Two copper discs of opposite pole, 108 mm across and up to 118 V apart, lie 18 mm from each other in a drone, and this part must keep them, their leads and any dropped screw apart. Taking the lower disc's top as zero, the upper disc lies at 18 to 24 mm; four fuses, 19 mm thick, run out crosswise from it at 25.5 mm height, their bodies 57 to 91 mm from the centre, ending at 107 in 10 mm leads; 22 mm terminals of the lower disc rise through 30 mm holes in the upper one at (22, −14) and (−22, 14), and hexagon insulators 16 mm across flats at (0, ±26). The upper disc's own M10 studs hang down to 5 mm at (22, 14) and (−22, −14). A tray below ends at 2 mm, four M5 screws, which also hold a 2 mm lid on this part's rim, pass 62 mm out on the diagonals, the frame leaves 46 mm of height and 128 mm outward, and five are needed a year.

This is an open tray with many small duties, wanted five times a year, so I print it in flame-retardant ABS, standing on its floor. Its 2 mm walls form a round of 116 mm and four troughs, 25 mm wide, that reach 112 mm out and cover each fuse to its end.

The floor parts the poles. Where the lower disc's terminals come through, tubes of 23 mm bore and 27 mm outside rise to the rim, so a terminal never faces the upper disc. Two 19.5 mm holes let the insulators pass.

The fuses stick out past the disc's edge and would shake there. A cradle 6 mm thick, 80 mm out, holds each one in a 19.1 mm hollow. Slots 11 mm wide, open at the top, let the leads be laid in from above. Bosses for the M5 screws run the full 33.5 mm, so the screws squeeze columns and not thin walls.

CAD program (build123d, mm):

```python
"""Busbar barrier. Parts the poles, bears each fuse in a cradle, and sheathes the minus feeds where they pass the plus busbar.

z = 0 is the underside of the floor, 2 mm above the top of the lower disc, which is the minus busbar."""

from build123d import *

LOW = (Align.CENTER, Align.CENTER, Align.MIN)
DIAGONALS = (45, 135, 225, 315)
CLEAR = {3: 3.4, 4: 4.5, 5: 5.5, 6: 6.6, 10: 11}  # ISO 273 medium
ARM_Z = 2095
PLATE_GAP = 70
LOWER_PLATE_TOP = ARM_Z - PLATE_GAP / 2
STRINGS = {"rear": 0, "front": 180}
BUSBAR_T = 6
LUG_T = 3
ARM_FUSE_D = 19
FEED_AT = (22, 14)
FEED_D = 22
INSULATOR_H = 18
INSULATORS = [(0, -26), (0, 26)]
MINUS_Z = LOWER_PLATE_TOP + INSULATOR_H
PLUS_Z = MINUS_Z + BUSBAR_T + INSULATOR_H
BOX_WALL, BOX_D, BOX_TROUGH_W, BOX_BOSS_R, BOX_BOSS_D, BOX_PLAY = 2, 116, 25, 62, 11, 0.5
BOX_BARRIER_REACH = 112
CRADLE_R = 80
CRADLE_T = 6
INSULATOR_PASS_D = 19.5
ARM_LEAD_D = 10
PLUS_LEAD_Z = PLUS_Z + BUSBAR_T + LUG_T / 2
BARRIER_Z, LID_Z = MINUS_Z + BUSBAR_T + 2, PLUS_LEAD_Z + ARM_FUSE_D / 2 + BOX_PLAY


def turned(points, bearings=(0, 90, 180, 270)):
    return [tuple(Vector(*point).rotate(Axis.Z, bearing))[:2] for bearing in bearings for point in points]


def holes(points, d):
    """Round holes in the open sketch."""
    with Locations(*points):
        Circle(d / 2, mode=Mode.SUBTRACT)


BOX_SCREWS = turned([(BOX_BOSS_R, 0)], DIAGONALS)
FEEDS = turned([FEED_AT], STRINGS.values())  # on the plus busbar; the minus busbar is the same piece, turned over
MINUS_FEEDS = [(x, -y) for x, y in FEEDS]


def box_room(reach, wall):
    """The plan of the busbars' box, moved inward by wall: a round, and a trough toward each arm."""
    with BuildSketch() as room:
        Circle(BOX_D / 2 - wall)
        for turn in (0, 90):
            RectangleRounded(2 * (reach - wall), BOX_TROUGH_W - 2 * wall, BOX_WALL + 1 - wall, rotation=turn)
    return room.sketch


def box_outline(reach):
    with BuildSketch() as outline:
        add(box_room(reach, 0))
        with Locations(*BOX_SCREWS):
            Circle(BOX_BOSS_D / 2)
        holes(BOX_SCREWS, CLEAR[5])
    return outline.sketch


def box_storey(reach, floor, top, lead_z):
    """An open tray from floor to top, with a notch for each arm's lead."""
    with BuildPart() as storey:
        extrude(box_outline(reach), amount=top - floor)
        with BuildSketch(Plane.XY.offset(BOX_WALL)):
            add(box_room(reach, BOX_WALL))
        extrude(amount=top - floor, mode=Mode.SUBTRACT)
        for plane in (Plane.YZ, Plane.XZ):
            with BuildSketch(plane):
                SlotCenterPoint((0, top - floor), (0, lead_z - floor), ARM_LEAD_D + 2 * BOX_PLAY)
            extrude(amount=reach, both=True, mode=Mode.SUBTRACT)
        with Locations(*INSULATORS):
            Hole(INSULATOR_PASS_D / 2)
    return storey.part


level, bore = PLUS_LEAD_Z - BARRIER_Z, FEED_D + 2 * BOX_PLAY
with BuildPart() as cradle:
    with BuildSketch(Plane.YZ):
        Rectangle(BOX_TROUGH_W - BOX_WALL, level - ARM_FUSE_D / 4, align=(Align.CENTER, Align.MIN))
        holes([(0, level)], ARM_FUSE_D + 0.1)
    extrude(amount=CRADLE_T / 2, both=True)
with BuildPart() as barrier:
    add(box_storey(BOX_BARRIER_REACH, BARRIER_Z, LID_Z, PLUS_LEAD_Z))
    with PolarLocations(CRADLE_R, 4):
        add(cradle.part)
    with Locations(*MINUS_FEEDS):
        Cylinder(bore / 2 + BOX_WALL, LID_Z - BARRIER_Z, align=LOW)
        Hole(bore / 2)

result = barrier.part
```
